A test lane for pallet carts has two bent rails on 40 mm square tube sleepers, and six of these carry the rails, each with up to 6.1 kN from the running sheet. From the lane's centreline and the running sheet's underside, that sheet is flat from 357.5 to 410.5 mm out, the rail's wall above it flares out to 442, its skirt's inner face is at 515 with an M8 hole 107 up and 22 along from the sleeper's middle, the top ledge's underside is 150 up with a 7.5 mm inside bend, and the sleeper's top is 135 down. It stands indoors on a floor, and 1,800 are needed a year.

The load comes straight down from the running sheet to the sleeper, so I set a plate on edge between them. It begins 357.5 mm out, where the sheet becomes flat. Its 5 mm edge bears over 53 mm, so 6.1 kN makes 23 MPa, and mild steel S235 is plenty and welds well to the tube.

Above the sheet the plate is cut back to 445 mm to clear the flared wall. From there it rises to 142.5, just below the ledge's bend. At the skirt it turns through 90 degrees into a 50 mm flange, which stops it from folding over and has a 9 mm hole for the rail's bolt, 32 mm from the plate's face. So the plate stands 10 mm off the sleeper's middle, still on the tube's flat top. One laser-cut blank and one bend make it.

The model, in FreeCAD:

```python
"""Rail bracket.

x runs out from the lane's centreline, y along the lane from the plate's face, z up from 50 below the running sheet's underside.
"""

import math

import FreeCAD as App
import Part
from FreeCAD import Vector

BELLY = 125  # z = 0 above the floor
RUN_Z = 55  # running surface of the rails
CLEAR = {3: 3.4, 4: 4.5, 5: 5.5, 6: 6.6, 8: 9, 10: 11}  # ISO 273 medium
RAIL_T = 5
RAIL_EDGE = 345
RAIL_FLARE = 440
RAIL_OUT = 520
PALLET_Z = 205
RAIL_BOLT_Z = 157
SLEEPER = 40
RACK_T = 5
RACK_FLANGE = 50
BRACKET_BOLT = 32


def block(x0, x1, y0, y1, z0, z1):
    return Part.makeBox(x1 - x0, y1 - y0, z1 - z0, Vector(x0, y0, z0))


def folded(x0, x1, y1, t, r, z):
    """The section of a sheet bent from +x to +y: the metal lies inside the corner (x1, 0), and r is the inside radius."""
    bend = Vector(x1 - t - r, t + r, z)
    diagonal = Vector(math.sqrt(0.5), -math.sqrt(0.5), 0)
    outside = [Vector(bend.x, 0, z), bend + diagonal * (r + t), Vector(x1, bend.y, z)]
    inside = [Vector(x1 - t, bend.y, z), bend + diagonal * r, Vector(bend.x, t, z)]
    start, end = Vector(x0, 0, z), Vector(x1, y1, z)
    far_start, far_end = Vector(x0, t, z), Vector(x1 - t, y1, z)
    edges = [
        Part.LineSegment(start, outside[0]),
        Part.Arc(*outside),
        Part.LineSegment(outside[2], end),
        Part.LineSegment(end, far_end),
        Part.LineSegment(far_end, inside[0]),
        Part.Arc(*inside),
        Part.LineSegment(inside[2], far_start),
        Part.LineSegment(far_start, start),
    ]
    return Part.Face(Part.Wire([e.toShape() for e in edges]))


out, top = RAIL_OUT - RAIL_T, PALLET_Z - 2.5 * RAIL_T
section = folded(RAIL_EDGE + 2.5 * RAIL_T, out, RACK_FLANGE, RACK_T, RACK_T, SLEEPER - BELLY)
bracket = section.extrude(Vector(0, 0, top + BELLY - SLEEPER))
bracket = bracket.cut(block(RAIL_EDGE, RAIL_FLARE + 5, 0, RACK_T, RUN_Z - RAIL_T, top))
bracket = bracket.cut(Part.makeCylinder(CLEAR[8] / 2, RACK_T, Vector(out, BRACKET_BOLT, RAIL_BOLT_Z), Vector(-1, 0, 0)))

result = bracket.removeSplitter()
Part.show(result)
```
